If the lift drive of a machine head runs away upward, something on the sliding plate must hit a rubber buffer before anything breaks.

- Datum: the sliding plate's middle (x = 0), its back face (y = 0, running backward), and the height at which the buffer is met (z = 0).
- The plate is aluminium, 25 mm thick.
- The buffer is 25 mm across and points down, with its axis at x = 28, y = 32.
- The blow, estimated: up to 6.5 kN downward on the part.
- Free room on the plate: x from -51 to 51. A floor plate lies at z = -34.
- The part must be fitted from behind, once the plate is in the machine.
- Damp, with stone dust.
- One for each of 30 machines a year.

A solid block is the simplest thing that takes a blow. I saw it from S235 bar, 56 mm wide, 40 mm deep and 32 mm high, drill two holes and zinc-plate it. It ends 2 mm above the floor plate. Its top runs from x = -8 to 48 and back to y = 40, so it meets all of the buffer except the last 4.5 mm at the rear.

The buffer presses 32 mm away from the plate, which makes 6500 x 0.032 = 208 N m and tries to tear the top of the block off. So the two M6 screws sit high, 8 mm below the top and 24 mm above the lower edge on which the block would tip. Together they carry 208 / 0.024 = 8.7 kN.

They stand at x = 2 and x = 38, and the second is nearer to the blow. It takes about 6.3 kN of pull and, without friction, 4.7 kN of shear, which together strain it like 10 kN of pull. A stainless M6 starts to stretch at some 9 kN and breaks at 14 kN. So the block stays on, but both screws must be replaced after a real runaway.

The model, in CadQuery:

```python
"""Stop dog. The brief's datum lies at x = 0, y = -278, z = 1034 here; the axes point the same way."""

import cadquery as cq

CLEARANCE = {3: 3.4, 4: 4.5, 5: 5.5, 6: 6.6, 8: 9, 10: 11}
Z_STROKE = 280
Z_OVERRUN = 5
Z_TRAVEL = Z_STROKE + 2 * Z_OVERRUN
Z_DOWN = 145
Z_UP = Z_TRAVEL - Z_DOWN
GUIDE_H = 40
PAD_T = 12
BUFFER_L = 30
GIRDER_Y = (-100, 50)
X_RAIL_Y = GIRDER_Y[0] - PAD_T
SLIDE_T = 25
CARRIAGE_Z = (1224, 1860)
CARRIAGE_BACK = X_RAIL_Y - GUIDE_H
CARRIAGE_FACE = CARRIAGE_BACK - SLIDE_T
RISER_T = 63
RAIL_SEAT_D = 2
RISER_FACE = CARRIAGE_FACE - RISER_T
Z_RAIL_Y = RISER_FACE - GUIDE_H
RAM_BACK = Z_RAIL_Y + RAIL_SEAT_D
BRACKET_T = 15

FOOT_UNDER = CARRIAGE_Z[0] - BRACKET_T
DOG_TOP = FOOT_UNDER - BUFFER_L - Z_UP
DOG_SCREWS = [(x, DOG_TOP - 8) for x in (2, 38)]

dog = (
    cq.Workplane("XY", origin=(-8, RAM_BACK, DOG_TOP - 32))
    .box(56, 40, 32, centered=False)
    .copyWorkplane(cq.Workplane("XZ", origin=(0, RAM_BACK, 0)))
    .pushPoints(DOG_SCREWS)
    .hole(CLEARANCE[6], 40)
)

result = dog
```
